The selector of a transfer switch must rest in three positions, 90° apart, and jump from one to the next once it is past halfway. Two sprung rollers on opposite sides of the shaft press on this wheel to do that.

Heights from the back of the rear plate:

- Rear plate: 0 to 2 mm, with an 11 mm hole that is the shaft's rear bearing.
- Rollers: 10 mm diameter, 5 mm long, from 5.7 to 10.7. Their centres rest 14.8 mm from the axis and may be lifted by 6 mm.
- Roller force: 58 N at rest, about 100 N when lifted 5.7 mm.
- Lever plates beside the rollers: faces at 5.5 and 10.9, no nearer than 10 mm to the axis.
- Shaft: square, 5.45 mm, corners at 6.9 mm diameter.
- The next wheel on the shaft begins at 10.7.
- Greased for life; 20,000 a year.

The outline is curved, the bore square and the hub stepped, yet all of it lies along one axis. That suits pressing and sintering. The wheel is then hardened to 50 HRC, because the rollers run on its edge.

Four equal notches serve three positions and two opposite rollers. The flanks are convex arcs of 10 mm radius, from 8.5 mm at the root to 15.5 mm at the crest. A 10 mm roller touches both flanks of a notch and so seats without play, 14.8 mm from the axis. The crest is rounded to 0.6 mm, so the wheel hardly rests there, and lifts the roller by 5.7 mm.

The star is 5 mm thick, as long as the rollers, and clears the lever plates by 0.2 mm on each side. Behind it a 14 mm collar stands 0.1 mm off the rear plate, and a 10.85 mm hub turns in the plate's hole. The 5.5 mm square bore has 0.7 mm corner radii, and the collar a 0.5 mm fillet, against cracks in the quench.

The part in CadQuery (millimetres):

```python
"""Star wheel. Z = 0 lies 8 mm behind the back of the rear plate, from which the brief gives its heights."""

from math import cos, radians, sin
import cadquery as cq

GAP = 0.1
THROW = 90
SHAFT_SQUARE = 5.5
SQUARE_R = 0.7
HUB_D = 11
HUB_PLAY = 0.15
HUB_Z = 8
REAR_Z = 8
CHEEK_T = 2
REAR_TOP = REAR_Z + CHEEK_T
STAR_ROOT = 8.5
STAR_TIP = 15.5
STAR_FLANK = 10
STAR_Z = 13.7
ROLLER_L = 5
STAR_CREST_R = 0.6
STAR_COLLAR_D = 14
QUENCH_R = 0.5


def polar(radius, angle):
    return radius * cos(radians(angle)), radius * sin(radians(angle))


def prism(sketch, start, end):
    """Straight extrusion between two heights."""
    return cq.Workplane("XY", origin=(0, 0, start)).placeSketch(sketch).extrude(end - start)


def shaft_hole():
    """A square, so that the star is in step whichever way it goes on; its round corners start no cracks in the quench."""
    return cq.Sketch().rect(SHAFT_SQUARE, SHAFT_SQUARE).vertices().fillet(SQUARE_R)


def root_of(part, d, z):
    """The circle in which a hub meets the face that it stands on."""
    return part.edges("%CIRCLE").filter(
        lambda edge: abs(2 * edge.radius() - d) + abs(edge.Center().z - z) < GAP / 2
    )


outline = cq.Workplane("XY").moveTo(*polar(STAR_ROOT, 0))
for notch in range(0, 360, THROW):
    outline = outline.radiusArc(polar(STAR_TIP, notch + 45), -STAR_FLANK)
    outline = outline.radiusArc(polar(STAR_ROOT, notch + THROW), -STAR_FLANK)
lobes = cq.Sketch().face(outline.close().val()).vertices().fillet(STAR_CREST_R)

star = (
    prism(lobes, STAR_Z, STAR_Z + ROLLER_L)
    .union(prism(cq.Sketch().circle((HUB_D - HUB_PLAY) / 2), HUB_Z, STAR_Z))
    .union(prism(cq.Sketch().circle(STAR_COLLAR_D / 2), REAR_TOP + GAP, STAR_Z))
)
star = root_of(star, STAR_COLLAR_D, STAR_Z).fillet(QUENCH_R)
star = star.cut(prism(shaft_hole(), HUB_Z, STAR_Z + ROLLER_L))

result = star
```
